- Fixed axle for a small belt pulley that stands out from a plate on one side only. All distances are from the plate's face.
- Two ball bearings, 8 x 16 x 5 mm, lie at 2 to 7 mm and 23 to 28 mm. Their inner rings are 11 mm across outside.
- An M5 screw through the axle clamps it to the plate.
- In some places the plate has a slot, 5.5 x 13.5 mm, along which the axle is moved to tension the belt.
- At the drive's peak the belt pulls sideways with some 640 N, 320 N in each of its two runs, at up to 21 mm.
- Only the inner rings may touch the axle.
- 450 a year.

The belt's pull bends a thin tube. At the first bearing the moment is 640 N x 19 mm = 12.2 N m. The section there is 8 mm outside and 5.3 mm inside, with a modulus of 40.6 mm³, so it sees 300 MPa on top of the screw's clamping. That calls for alloy steel, 42CrMo4, quenched and tempered.

The foot is a collar 16 mm across and 1.5 mm thick, wider than the slot is long, so it bears on both sides of it. A 0.5 mm step of 10.4 mm follows. It meets the 11 mm inner ring and keeps clear of the outer one.

The seat is ground to 8.004 mm for a light press fit in both bearings. It ends at 28 mm, level with the second one. The rest is turned in two chuckings and blackened.

The model, in CadQuery:

```python
"""Axle sleeve. Its collar is broad, to stand across a slot; the step above it meets the inner ring only."""

import cadquery as cq

FLANGE_T = 2
FACE_W = 10
HUB_L = 12
IDLER_L = HUB_L + 2 * FLANGE_T + FACE_W
SLEEVE_BORE = 5.3
AXLE_D, AXLE_GAP = 8.004, 2  # ground to k5; from a pulley to the plate that holds it


def turned(points):
    """A profile of (radius, z) revolved about z."""
    return cq.Workplane("XZ").polyline(points).close().revolve(360, (0, 0, 0), (0, 1, 0))


stock = 0

bore, r, top, collar = SLEEVE_BORE / 2, AXLE_D / 2 + stock, AXLE_GAP + IDLER_L, AXLE_GAP - 0.5
axle = turned([(bore, 0), (8, 0), (8, collar), (5.2, collar), (5.2, AXLE_GAP), (r, AXLE_GAP), (r, top - 0.3), (r - 0.3, top), (bore, top)])

result = axle
```
